Back shell of an outdoor mains charger: IP54, −30 to 50 °C, 20,000 a year. Datum: centre of the charger's lower edge, at the wall; X right, Y up, Z outward, mm.

- Lid: X ±165.75, Y 0–480; 5 mm wide foam on a rim (X ±161.35, Y 4.4–469, but X 144 at the socket panel) at Z 132, sweeping to Z 76 below Y 50. Its 4.2 mm screws: (−143,350), (95,322), (−143,215), (125,180) at Z 115; (±143,75), (±38,23) at Z 68; (0,455), (±140,455) at Z 135.5.
- Rail: Z 19, screws (−112.5,170), (−12.5,170).
- Board: Z 18, screws (−47±72,325±40), (−35,298); its shield's screws (−136,325), (42,325) and three cable-tie mounts' (30,190), (10,190), (10,95), also at Z 18.
- Socket panel, right side: Y 146–360, Z 10–158, gasket land at X 144 round Y 211–356, Z 12–129.5; 3.5 mm screws from inside at (Y,Z) (349.5/200/157,24), (349.5,123), (277,121.5), (200,113), (157,80).
- Cam lock, 19 mm: Y 381, Z 82.
- M20 entries, Z 26: (±83.5,36) downward, (−83.5,422) upward.
- Wall: four 5 mm screws.

Loads: 750 N sideways at Y 287, Z 68; 50 N of cable on top.

The shell must insulate, resist fire and carry many seats at different depths, so I mould it in PC-ABS V0 with 3 mm walls. Slides form the panel's bay, the lock's seat and the three entries.

The lid's eight tall pillars are cored from the wall side, which keeps them near 2.5 mm thick instead of solid. Pads hold the back 6 mm off an uneven wall. The wall holes are 8.5 mm, so the box can be levelled, and each sits in a collar of 16 mm bore that a cap can shut.

The top is a shoulder at Y 432 with 32 mm corner radii, and the shell rises in front of it to Y 469, so a coil of cable stays on. The window behind the socket panel leaves only a narrow jamb at the front. A 6 mm rib and one of the seven screws keep that jamb straight under its gasket. A hole low in the bay lets water out toward the wall.

The model, in CadQuery:

```python
"""Rear body."""

import cadquery as cq
from math import atan, radians, tan

WIDTH, HEIGHT, DEPTH, CORNER = 331.5, 480, 170, 25
WALL, DRAFT, PLAY = 3, 0.6, 0.3
SLOPE = tan(radians(DRAFT))
SEAM, SWEEP, KNEES, KNEE_R = 138.5, 56, (198.5, 71), 100  # the S-curve of a seam in the lid, which the shell's rim follows 6.5 mm behind
BAND = 19
RIM = 6.5
BODY_IN, SHOULDER, SHOULDER_R, FLARE_R, TRAY_TOP = 4.4, 432, 32, 14, 469
BODY_SIDE, RIM_Z = WIDTH / 2 - BODY_IN, SEAM - RIM
PAD_H, PAD_X, PAD_Y = 6, 116, (50, 373)
FLOOR = PAD_H + WALL
WALL_HOLES = [(x, y) for x in (-135, 135) for y in (30, 400)]  # wide round 5 mm screws on washers, so that the box can be levelled
CAP_D, CAP_Z = 16, 14  # collars round the wall screws' heads, shut by caps
MIDDLE_PAD = (0, 235)
DUCT_X, DUCT_W, ENTRY_D, ENTRY_Z = 83.5, 57, 20.3, 26  # cable entries, IEC 62444 M20
DUCTS = [(-DUCT_X, 36, -1, 45), (DUCT_X, 36, -1, 45), (-DUCT_X, 422, 1, 40)]  # X, Y, way out, depth
PILLARS = [(-143, 350, 115), (95, 322, 115), (-143, 215, 115), (125, 180, 115),
           (-143, 75, 68), (143, 75, 68), (-38, 23, 68), (38, 23, 68)]
TRAY_BOSSES = [(x, 455, SEAM - WALL) for x in (-140, 0, 140)]
RAIL_AT, RAIL_L, RAIL_PITCH = (-62.5, 170, 19), 125, 25
RAIL_TROUGH = 27
RAIL_SCREWS = [(RAIL_AT[0] + k * RAIL_PITCH, RAIL_AT[1]) for k in (-2, 2)]
BOARD_AT = (-47, 325, 18)
BOARD_HOLES = [(x, y) for x in (-72, 72) for y in (-40, 40)] + [(12, -27)]
SHIELD_FEET = [(-89, 0), (89, 0)]
TIE_MOUNTS = [(30, 190), (10, 190), (10, 95)]
SIDE = cq.Plane((165, 287, 68), xDir=(0, 0, -1), normal=(1, 0, 0))
PANEL_X = (-90, 58)
PANEL_Y = (-141, 73)
SHELF = -21
SEAL_X, SEAL_Y = (-61.5, 56), (-76, 69)  # middle line of the panel gasket
JAMB_SCREW, JAMB_RIB_X, JAMB_RIB_Y, JAMB_RIB_H = (-53.5, -10), (-59.4, -58), (-73, 57), 6  # keep the front jamb of the body's window on the gasket
PANEL_SCREWS = [(-55, 62.5), (44, 62.5), (-45, -87), (44, -87), (-12, -130), (44, -130), JAMB_SCREW]
CASE = 2.5
BOX_X = 37
LOCK_Y = 381
LOCK_Z = 82
LOCK_RECESS = 25
LOCK_D = 19
LOCK_FLATS = 16
LOCK_SUNK, LOCK_DOOR = 2.4, 2  # a shallow recess


def drawn_in(z):
    """How far the body's walls lean in, from the rim to this depth."""
    return (RIM_Z - z) * SLOPE


BAY_Y = [SIDE.origin.y + y for y in PANEL_Y]
SEAT_IN = SIDE.origin.x + SHELF - CASE  # inner face of the body behind the socket panel
LOCK = cq.Plane((BODY_SIDE - drawn_in(LOCK_Z) - LOCK_SUNK, LOCK_Y, LOCK_Z), xDir=(-SLOPE, 0, -1), normal=(1, 0, -SLOPE))
ENTRIES = [cq.Plane((x, y + way * ENTRY_Z * SLOPE, ENTRY_Z), xDir=(1, 0, 0), normal=(0, way, -SLOPE)) for x, y, way, _ in DUCTS]


def about(size, middle=0):
    return middle - size / 2, middle + size / 2


def grown(span, by):
    return span[0] - by, span[1] + by


def oblong(xs, ys, r=0):
    sketch = cq.Sketch().push([(sum(xs) / 2, sum(ys) / 2)]).rect(xs[1] - xs[0], ys[1] - ys[0]).reset()
    return sketch.vertices().fillet(r) if r else sketch


def block(xs, ys, zs, r=0, draft=DRAFT):
    """The outline at the first level, narrowing toward the second."""
    rise = zs[1] - zs[0]
    lean = abs(rise) * tan(radians(draft))
    far = oblong(grown(xs, -lean), grown(ys, -lean), r - lean if r else 0)
    return (
        cq.Workplane(origin=(0, 0, zs[0]))
        .placeSketch(oblong(xs, ys, r), far.moved(cq.Location((0, 0, rise))))
        .loft(ruled=True)
    )


def pegs(places, d, zs, draft=DRAFT):
    """Round bosses or holes, d across at the first level."""
    far_r = d / 2 - abs(zs[1] - zs[0]) * tan(radians(draft))
    peg = (
        cq.Workplane("XZ")
        .polyline([(0, zs[0]), (d / 2, zs[0]), (far_r, zs[1]), (0, zs[1])])
        .close()
        .revolve(360, (0, 0, 0), (0, 1, 0))
        .val()
    )
    return cq.Workplane().pushPoints([place[:2] for place in places]).eachpoint(lambda at: peg.moved(at))


def behind(back):
    """All that lies more than this far behind the seam."""
    rise = back * tan(atan(SWEEP / (KNEES[0] - KNEES[1])) / 2) - SIDE.origin.y
    x = SIDE.origin.z - SEAM + back
    upper, lower = (x, KNEES[0] + rise), (x + SWEEP, KNEES[1] + rise)
    return (
        cq.Workplane(SIDE)
        .polyline([(x, HEIGHT), upper, lower, (x + SWEEP, -HEIGHT), (DEPTH, -HEIGHT), (DEPTH, HEIGHT)])
        .close()
        .extrude(HEIGHT, both=True)
        .edges(cq.selectors.NearestToPointSelector(SIDE.toWorldCoords(upper).toTuple()))
        .fillet(KNEE_R - back)
        .edges(cq.selectors.NearestToPointSelector(SIDE.toWorldCoords(lower).toTuple()))
        .fillet(KNEE_R + back)
    )


def hull(inset):
    """The body's outside, or with an inset the room within it."""
    flange = SEAM - BAND + inset
    solid = (
        block(about(2 * (BODY_SIDE + 0.1 - inset)), (-60, SHOULDER - inset), (RIM_Z, inset), SHOULDER_R - inset)
        .union(block(about(HEIGHT), (-100, HEIGHT), (flange, SEAM), draft=0))
        .edges(cq.selectors.BoxSelector((-WIDTH / 2, -70, flange - 1), (WIDTH / 2, SHOULDER + 5, flange + 1)))
        .fillet(FLARE_R + inset)
        .intersect(block(about(2 * (BODY_SIDE - inset - drawn_in(SEAM))), grown((BODY_IN, TRAY_TOP), -inset), (SEAM, -1), CORNER - BODY_IN - inset))
        .faces("<Z")
        .edges()
        .fillet(4 - inset)
        .cut(block(about(2 * (PAD_X + inset)), (-20, HEIGHT), (-1, PAD_H + inset), draft=10))
        .cut(block(about(HEIGHT), grown(PAD_Y, inset), (-1, PAD_H + inset), draft=10))
        .union(pegs([MIDDLE_PAD], 30 - 2 * inset, (PAD_H + inset, inset), 10))
    )
    for x, y, way, deep in DUCTS:
        solid = solid.cut(block(about(DUCT_W + 2 * inset, x), grown(about(60, y + way * 30), inset), (0, deep + inset), 3 + inset))
    if inset:
        solid = solid.cut(block((SEAT_IN + WALL - inset - drawn_in(0), WIDTH), grown(BAY_Y, inset - PLAY + drawn_in(0)), (0, DEPTH), 2 + inset))
        # land for the lock's nut
        solid = solid.cut(block((BODY_SIDE - drawn_in(0) - LOCK_SUNK - LOCK_DOOR, WIDTH), about(40, LOCK_Y), (0, LOCK_Z + 16)))
    return solid


def socket_seat():
    """What the body leaves free for the socket panel: its bay, a window and screw holes."""
    zs = (SHELF, SHELF - 5)
    window = (
        block(grown(SEAL_X, -3.5), grown(SEAL_Y, -4), zs, 2)
        .cut(block((-70, -50.5), (57, 70), zs, 2, -DRAFT))
        .cut(block((-70, JAMB_SCREW[0] + 4.5), about(11, JAMB_SCREW[1]), zs, 2, -DRAFT))
        .cut(block((BOX_X + CASE + PLAY, 70), (57, 70), zs, 2, -DRAFT))
    )
    seat = (
        block(grown(PANEL_X, PLAY), grown(PANEL_Y, PLAY), (0, SHELF), 3)
        .union(window)
        .union(pegs(PANEL_SCREWS, 3.8, zs, 0))
        .cut(block(JAMB_RIB_X, JAMB_RIB_Y, (SHELF, SHELF + JAMB_RIB_H)))
    )
    return cq.Workplane(obj=seat.val().moved(cq.Location(SIDE)))


def lock_seat():
    seat = (
        cq.Workplane()
        .circle(LOCK_D / 2 + 0.1)  # 19 mm cam lock: hole 19.2, flats 16.2
        .extrude(-(LOCK_DOOR + 1))
        .intersect(cq.Workplane().box(LOCK_FLATS + 0.2, LOCK_RECESS, LOCK_RECESS))
        .union(pegs([(0, 0)], LOCK_RECESS, (0, 6), -3))
    )
    return cq.Workplane(obj=seat.val().moved(cq.Location(LOCK)))


def entry_holes():
    hole = pegs([(0, 0)], ENTRY_D, (1, -WALL - 1), 0).val()
    return [cq.Workplane(obj=hole.moved(cq.Location(place))) for place in ENTRIES]


board = [(BOARD_AT[0] + x, BOARD_AT[1] + y) for x, y in BOARD_HOLES + SHIELD_FEET] + TIE_MOUNTS
body = hull(0).cut(hull(WALL)).intersect(behind(RIM))
for y in (125, 265):  # ribs
    body = body.union(block((-BODY_SIDE + WALL, SEAT_IN - 10), about(1.8, y), (FLOOR - 1, FLOOR + 5)))
for x, y, z in PILLARS:  # cored from the wall side
    body = (
        body.union(pegs([(x, y)], 15, (z - 12, PAD_H), -1))
        .union(pegs([(x, y)], 9.2, (z - 12, z)))
        .cut(pegs([(x, y)], 10, (z - 15, PAD_H - 1), -1))
    )
body = body.union(pegs(TRAY_BOSSES, 9.2, (SEAM - BAND + 1, SEAM - WALL)))
for x, y, z in PILLARS + TRAY_BOSSES:
    body = body.cut(pegs([(x, y)], 3.5, (z, z - 12)))
for places, d, pilot, top in ((RAIL_SCREWS, 9.2, 3.4, RAIL_AT[2]), (board, 6.4, 2.3, BOARD_AT[2])):
    body = body.union(pegs(places, d, (FLOOR, top))).cut(pegs(places, pilot, (top, FLOOR)))
for y in about(RAIL_TROUGH - 6, RAIL_AT[1]):  # the rail's back lies on these
    body = body.union(block(about(RAIL_L - 10, RAIL_AT[0]), about(2, y), (FLOOR, RAIL_AT[2])))
body = (
    body.union(pegs(WALL_HOLES, CAP_D + 4, (WALL, CAP_Z)))
    .cut(pegs(WALL_HOLES, CAP_D, (CAP_Z, WALL)))
    .cut(pegs(WALL_HOLES, 8.5, (0, WALL), 0))
)
for opening in [socket_seat(), lock_seat(), *entry_holes()]:
    body = body.cut(opening)
body = body.cut(block(about(10, SEAT_IN + 9), about(9, BAY_Y[0] + 4), (0, FLOOR + WALL), 1))  # the panel's bay drains toward the wall

result = body
```
